This is the output of a two-way roller clutch that holds a prosthetic finger's tendon with the power off. Lengths are from the inner face of its bearings, positive outward.

- Load: 150 N of tendon on a drum of 6.5 mm radius, about 1 N m, either way.
- Fixed ring: 15 mm bore, hardened.
- Four hardened rollers, 3 x 5 mm, from -5.3 to -0.3 mm, resting at 6 mm radius and 56° to either side of a common line. Two of them wedge in each direction.
- Two springs, 2 mm across, each lie between two rollers, 4.97 mm from the axis.
- Two bearings of 5 mm bore, 0 to 5 mm. Drum: 5 mm bore, 5.7 to 12.5 mm, with an M2 set screw.
- The input's teeth drive the cam along that common line. Its disc ends at -5.6 mm.
- Oil with a friction of 0.09 to 0.12; 6 a year.

The wedge angle comes from the oil. At 8.5° the rollers hold with a friction of tan 4.25° = 0.074, below the 0.09 expected. A steeper wedge would cut that margin, and a flatter one would press harder and let go worse.

At 1 N m each of two rollers presses with 1 / (2 x 0.0075 x 0.074) = 900 N, which is about 2,500 MPa on the flank. Hence 440C at 58 HRC. The flanks are arcs of 4.57 mm radius, set 0.9 mm off centre, so the angle stays the same wherever a roller comes to rest.

Two flats, 7.8 mm apart, clear the springs by 0.07 mm. Two lugs, 3.1 mm wide, take the drive.

The 5 mm journal is one piece with the cam and twists with about 41 MPa. A flat on it takes the drum's set screw. That M2 screw alone holds about 0.8 N m at best, short of the 1 N m, so the drum is also bonded to the journal with retaining compound. The journal is 0.02 mm under the bore for it, and some 87 mm² at 15 MPa and 2.5 mm radius hold about 3 N m.

The cam is milled soft and hardened. Then the journal is ground, and the flanks are wire-cut true to it.

The part in CadQuery (millimetres):

```python
"""Clutch cam. A pull on the tendon wedges two rollers between its flanks and the ring.
Z points outward, and the inner face of the bearings is at z = 9.5."""

from math import cos, radians, sin, tan
import cadquery as cq

LEAD_IN = 0.3
BONDED = 0.02  # the journal's play in the bearings and the drum, for retaining compound
FLAT_DEPTH = 0.4
CLUTCH_BORE = 15
CLUTCH_L = 10
CLUTCH_SHAFT_D = 5
COVER_FLANGE = 1
COVER_SPIGOT = 1.5
CLUTCH_OUT = COVER_FLANGE + CLUTCH_L - COVER_SPIGOT
ROLLER_D = 3
ROLLER_ANGLE = 56
WEDGE_ANGLE = 8.5
ROLLER_R = (CLUTCH_BORE - ROLLER_D) / 2
DISC_Z = 3.9
COLLAR_R = 2.9
COLLAR_T = 0.2
END_FLOAT, CAM_BOSS = 0.3, (4, 0.1)  # between the cam's boss and the input's disc, 0.05 to 0.55 with the tolerances of the clutch's parts
CAM_R, CAM_FLATS, CAM_LUG_W, CAM_LUG_R, OUTPUT_Z = 4.7, 7.8, 3.1, 7.2, 22  # the roller springs lie over the flats
CAPSTAN_Z = 15.2


def polar(r, angle):
    return r * cos(radians(angle)), r * sin(radians(angle))


def level(z):
    return cq.Workplane("XY", origin=(0, 0, z))


CAM_Z = (DISC_Z + END_FLOAT + CAM_BOSS[1], CLUTCH_OUT - COLLAR_T)
CAM_L = CAM_Z[1] - CAM_Z[0]
FLANK_R = ROLLER_R / cos(radians(WEDGE_ANGLE)) - ROLLER_D / 2
FLANK_X, FLANK_Y = polar(ROLLER_R * tan(radians(WEDGE_ANGLE)), ROLLER_ANGLE - 90)  # the centre of the first flank

# The round core and its two lugs
lugs = (
    level(CAM_Z[0]).circle(CAM_LUG_R).extrude(CAM_L)
    .intersect(level(CAM_Z[0]).rect(2 * CLUTCH_BORE, CAM_LUG_W).extrude(CAM_L))
)
cam = (
    level(CAM_Z[0]).circle(CAM_R).extrude(CAM_L)
    .union(lugs)
    .edges("|Z")
    .edges(cq.selectors.BoxSelector((-CAM_R, -CAM_R, 0), (CAM_R, CAM_R, CLUTCH_OUT)))
    .fillet(1.1)
)

# The flanks and the flats
slot_length = 2 * (FLANK_X + FLANK_R)
flanks = (
    level(CAM_Z[0]).center(0, FLANK_Y).slot2D(slot_length, 2 * FLANK_R).extrude(CAM_L)
    .intersect(level(CAM_Z[0]).center(0, -FLANK_Y).slot2D(slot_length, 2 * FLANK_R).extrude(CAM_L))
    .intersect(level(CAM_Z[0]).rect(CLUTCH_BORE, CAM_FLATS).extrude(CAM_L))
)
relief = level(CAM_Z[0]).circle(CAM_R + 0.1).extrude(CAM_L).cut(flanks)
cam = cam.cut(relief)

# The boss, the collar and the shaft
boss = level(DISC_Z + END_FLOAT).circle(CAM_BOSS[0] / 2).extrude(CAM_BOSS[1])
collar = level(CAM_Z[1]).circle(COLLAR_R).extrude(COLLAR_T)
shaft = (
    level(CLUTCH_OUT).circle((CLUTCH_SHAFT_D - BONDED) / 2).extrude(OUTPUT_Z - CLUTCH_OUT)
    .faces(">Z").edges().chamfer(LEAD_IN)
)
cam = cam.union(boss).union(collar).union(shaft)

# The capstan's flat
flat_y = CLUTCH_SHAFT_D / 2 - FLAT_DEPTH
flat = (
    cq.Workplane("XY")
    .box(6, 3 - flat_y, OUTPUT_Z - CAPSTAN_Z, centered=False)
    .translate((-3, flat_y, CAPSTAN_Z))
)

result = cam.cut(flat)
```
